Three levelling screws of a surveying instrument end in 10 mm balls with 5 mm necks, and this part must press each ball down into its seat with about 20 N, without play. It lies on the flat top of a foot plate. The balls stand 60 mm from the centre at 120 degrees, with their centres 3.45 mm below that face; they enter from outside, tilt by 6 degrees and slide 1 mm along the radius. A disc of 70 mm diameter clamps the part with three M3 screws at 24 mm radius, midway between the balls. From 48 mm outward, rigid stops leave each ball a way 28 mm wide and 1.8 mm high, and a ball may rise 0.4 mm before they take over. The middle 16 mm stays open for the tripod screw. Rain and grit reach it. Yearly need: 300.

A steady 20 N with a rise of 0.4 mm to spare calls for a spring, so I cut one flat plate with three forks from 301 spring steel by laser. It needs no bends, because the balls bend it.

Each slot is 6.4 mm wide: it passes the neck, and rests on the ball 3.84 mm above its centre. That is 0.39 mm above the foot plate, so each fork is lifted by that much. A fork is 27 mm wide, 0.8 mm thick, and free for 25 mm from the disc's edge to the ball. As a plain strip it presses with 3 × 193,000 × 1.15 / 25³ × 0.39 = 17 N; its wider root brings that to about 21 N. At 0.5 mm thick it would give a quarter.

The slots open outward for assembly, and their round ends leave the ball its 1 mm of slide. Beside the forks the plate ends at 47.5 mm, 0.5 mm short of the stops. The radius on either side of each fork's root is only 1 mm, which clears the stops' inner corners by 0.29 mm; 2 mm would run 0.12 mm into them. The middle has a 20 mm hole.

The model, in CadQuery:

```python
"""Keeper plate."""

from math import cos, radians, sin
import cadquery as cq


def polar(r, angle):
    return (r * cos(radians(angle)), r * sin(radians(angle)))


def circle_of(r, count, start=0):
    return [polar(r, start + 360 * k / count) for k in range(count)]


FOOT_R, FOOT_END, FOOT_SIDE, FOOT_ANGLES = 60, 73, 53, (90, 210, 330)
FOOT_SLIDE = 1
KEEPER_T, KEEPER_SLOT = 0.8, 6.4  # each ball lifts its fork by 0.4, and is pressed into its vee with 21 N
FORK_W, FORK_END = 27, 65
LIFT_STOP_AT = 48
KEEPER_TAPS = circle_of(24, 3, 30)


def both_sides(points):
    """The whole of an outline whose right half is given from the bottom up."""
    return [*points, *((-x, y) for x, y in reversed(points) if x)]


def foot_outline(inset):
    sketch = cq.Workplane("XY").moveTo(*polar(FOOT_END + 9, FOOT_ANGLES[0]))
    for a in FOOT_ANGLES:
        sketch = sketch.threePointArc(polar(FOOT_SIDE, a + 60), polar(FOOT_END + 9, a + 120))
    return sketch.close().offset2D(-inset)


half, root, far = FORK_W / 2, LIFT_STOP_AT - 0.5, FOOT_END + 9
round_fork = (
    cq.Workplane("XY")
    .polyline(both_sides([(half, FORK_END), (half, root), (3 * half, root), (3 * half, far)]))
    .close()
    .extrude(KEEPER_T)
    .edges("|Z and <Y")
    .fillet(1)  # a radius of 2 would meet the stops' corners
)
slot_start = FOOT_R - FOOT_SLIDE
slot = (
    cq.Workplane("XY")
    .center(0, (slot_start + far) / 2)
    .slot2D(far - slot_start + KEEPER_SLOT, KEEPER_SLOT, 90)
    .extrude(KEEPER_T)
)

plate = foot_outline(3).extrude(KEEPER_T)
for angle in FOOT_ANGLES:
    plate = plate.cut(round_fork.rotate((0, 0, 0), (0, 0, 1), angle - 90))
    plate = plate.cut(slot.rotate((0, 0, 0), (0, 0, 1), angle - 90))
plate = plate.cut(cq.Workplane("XY").circle(20 / 2).extrude(KEEPER_T))
plate = plate.cut(cq.Workplane("XY").pushPoints(KEEPER_TAPS).circle(3.4 / 2).extrude(KEEPER_T))

result = plate
```
